Round each lower busbar of a 690 V breaker sit two ring-shaped windings: one measures the current, the other feeds the trip unit. Design the case in which they are set in resin.

Sizes count from the bar's axis and from the seats on the housing wall.

- Bar: 80 x 20 mm, warm and live. The case is pushed over its end from behind.
- Seats: four pads, 38 mm to each side, 24 mm up and down. A flat lid presses from behind, 35 mm from the seats.
- Measuring coil: 99 x 43 mm with an opening of 87 x 31 mm, 6 mm deep, next to the seats.
- Supply winding: 100 x 69 mm with an opening of 85 x 26 mm, 24 mm deep, behind it.
- A pair of leads from each winding leaves downward on the centre line, 4.5 and 21 mm from the seats.
- Room: 105.5 x 75 mm about the bar.
- Insulation to the bar: 12 kV impulse.
- 12,000 a year.

This is a mould for resin as much as a case: it must hold liquid, fit round a bar and insulate from it. I make it a tray with a rectangular tube through its floor. The windings go in from the open rear, and the resin fills what is left.

- Bakelite is a thermoset, so a warm bar doesn't soften it. Injection moulding gives the thin walls.
- Outside it measures 104.5 x 74 mm, nearly all the room, because the supply winding needs 100 x 69 mm inside. That leaves walls of 1.5 mm; the resin backs them once it has set.
- The window for the bar is 81.4 x 21.4 mm at the front and narrows to 80.8 x 20.8 mm at the rear. The wide end meets the bar first, and the taper frees the core.
- Two 4.5 mm holes in the lower wall let the leads out. Both lie below the resin's level and would let it run out too, so I have them stopped with putty, pressed round and between the leads from outside before it is poured. The putty is peeled off once the resin has set, as the room leaves only 0.5 mm below the case.

Tube wall and resin together part bar and windings; the 12 kV must be tested.

The model, in CadQuery:

```python
"""Sensor case. x runs to the rear, and the seats are at x = 246; y and z count from the bar's axis, z upward."""

import cadquery as cq

DRAFT = 0.5

BAR_W = 80
BAR_T = 20
SENSOR_X = (246, 281)
SENSOR_W = 104.5
SENSOR_H = 74
CORE_X = (SENSOR_X[0] + 16.5, SENSOR_X[1] - 9.5)
CORE = (99, 54)
SENSOR_WALL = 1.5
FORMER_X = (SENSOR_X[0] + 2.5, SENSOR_X[0] + 6.5)
FORMER = (97, 41)
COIL_BUILD = 1
SUPPLY_BUILD = 7.5
SENSOR_LEADS = {  # (x, z) about the bar, where a twisted pair leaves each winding
    "Measuring coil": (sum(FORMER_X) / 2, -FORMER[1] / 2 - COIL_BUILD),
    "Supply winding": (sum(CORE_X) / 2, -CORE[1] / 2 - SUPPLY_BUILD),
}
SENSOR_LEAD_D = 4.5


def block(x, width, height, r):
    """A block about the x axis with rounded edges. It tapers from the first x to the second."""
    length = abs(x[1] - x[0])
    root = cq.Plane(origin=(x[0], 0, 0), xDir=(0, 1, 0), normal=((x[1] - x[0]) / length, 0, 0))
    profile = cq.Sketch().rect(width, height).vertices().fillet(r)
    return cq.Workplane(root).placeSketch(profile).extrude(length, taper=DRAFT)


def sensor_room():
    room = block((SENSOR_X[1], SENSOR_X[0] + SENSOR_WALL), SENSOR_W - 2 * SENSOR_WALL, SENSOR_H - 2 * SENSOR_WALL, 4.5)
    return room.cut(block(SENSOR_X, BAR_W + 4.4, BAR_T + 4.4, 2.5))


def make_sensor_case():
    case = (
        block(SENSOR_X[::-1], SENSOR_W, SENSOR_H, 6)
        .cut(sensor_room())
        .cut(block(SENSOR_X, BAR_W + 1.4, BAR_T + 1.4, 1))  # CT window for the bar 80 x 20
    )
    for x, z in SENSOR_LEADS.values():  # putty stops these holes while the resin is poured
        lead_way = (
            cq.Workplane("XY", origin=(x, 0, -SENSOR_H / 2))
            .circle(SENSOR_LEAD_D / 2)
            .extrude(z + SENSOR_H / 2)
        )
        case = case.cut(lead_way)
    return case


result = make_sensor_case()
```
